- Cools the power devices of a mains converter in 3.2 l/s of air, 45 °C at entry, flowing along y.
- Datum: devices' seating plane x = 0, devices on the +x side; z = 0 at the board; y from the module's front. Millimetres.
- M3 screws at z 16: bridge y 109 (8 W, top at z 20.5); transistors y 126 (4 W), 154 and 165 (1.5 W each); diode y 137 (2 W); thermistor y 145.5. Screws reach up to 4.9 past the plane.
- Solder pads lie close to the plane on the board.
- Board fixings: M3 from below at x −8.5, y 99.5 and 173.5.
- Room: z up to 32.5; x from −13.3 to 7.5; y up to 179.
- A case screw's tip reaches x −11.2 at y 114.5, z 27.6.
- 100,000 a year.

All 17 W arrives on one plane and the air runs along it, so one constant section works: 6063-T6, extruded, sawn to 81 mm, then drilled and tapped.

The wall is 4.5 mm thick, nine turns of M3. Six fins, 1.1 mm thick at 4.2 mm pitch, follow the air. The screw line at z 16 falls midway between two fins, so the taps run through into open space.

The three upper fins also reach 5 mm forward over the devices, 1.25 mm above the bridge. The two highest stop at x −9 on the other side, 2.2 mm short of the case screw. The rest reach −12.5.

About 140 cm² is left to the air. At an assumed 27 W/m²K the rise is 17 / (0.014 × 27) = 45 K, so about 90 °C, to be tested. A rebate of 2.5 × 2 mm under the front edge keeps the foot off the solder pads.

The model, in CadQuery:

```python
"""Heat sink. The devices lie on the face x = 0; the fins run along the air."""

import cadquery as cq

M3 = 3
SINK_Y = (96, 177)
SINK_W = 12.5
SINK_WALL = 4.5
DEVICE_Z = 16
FIN_T, FIN_PITCH = 1.1, 4.2
FIN_REACH = [(-SINK_W, 0)] * 3 + [(-SINK_W, 5)] + [(-9, 5)] * 2  # the upper fins reach over the devices and stay clear of the lid's screw
FIN_Z = [DEVICE_Z + (k - 1.5) * FIN_PITCH for k in range(len(FIN_REACH))]
FOOT_X, FOOT_Y, REBATE = -8.5, (SINK_Y[0] + 3.5, SINK_Y[1] - 3.5), (2.5, 2)
BRIDGE_Y, BOOST_FET_Y, BOOST_DIODE_Y, SENSOR_Y, HALF_BRIDGE_Y = 109, 126, 137, 145.5, [154, 165]
DEVICE_Y = [BRIDGE_Y, BOOST_FET_Y, BOOST_DIODE_Y, SENSOR_Y, *HALF_BRIDGE_Y]


def span(section, xs, ys, mode="a"):
    """A rectangle between two x and two y."""
    center = (sum(xs) / 2, sum(ys) / 2)
    return section.push([center]).rect(abs(xs[1] - xs[0]), abs(ys[1] - ys[0]), mode=mode).reset()


def sink_section():
    section = cq.Sketch()
    span(section, (-SINK_WALL, 0), (0, FIN_Z[-1]))
    span(section, (-SINK_W, 0), (0, SINK_WALL))
    for xs, z in zip(FIN_REACH, FIN_Z):
        span(section, xs, (z - FIN_T / 2, z + FIN_T / 2))
    span(section, (-REBATE[0], 0), (0, REBATE[1]), "s")  # keeps the foot away from the devices' pads
    return section.clean().reset().vertices().fillet(0.5).reset()


sink = (
    cq.Workplane("XZ", origin=(0, SINK_Y[0], 0))
    .placeSketch(sink_section())
    .extrude(-(SINK_Y[1] - SINK_Y[0]))
)
sink = (
    sink.copyWorkplane(cq.Workplane("YZ"))
    .pushPoints([(y, DEVICE_Z) for y in DEVICE_Y])
    .hole(M3, SINK_WALL + 1)
)
sink = (
    sink.copyWorkplane(cq.Workplane("YX"))  # from below
    .pushPoints([(y, FOOT_X) for y in FOOT_Y])
    .hole(M3, SINK_WALL + 1)
)

result = sink
```
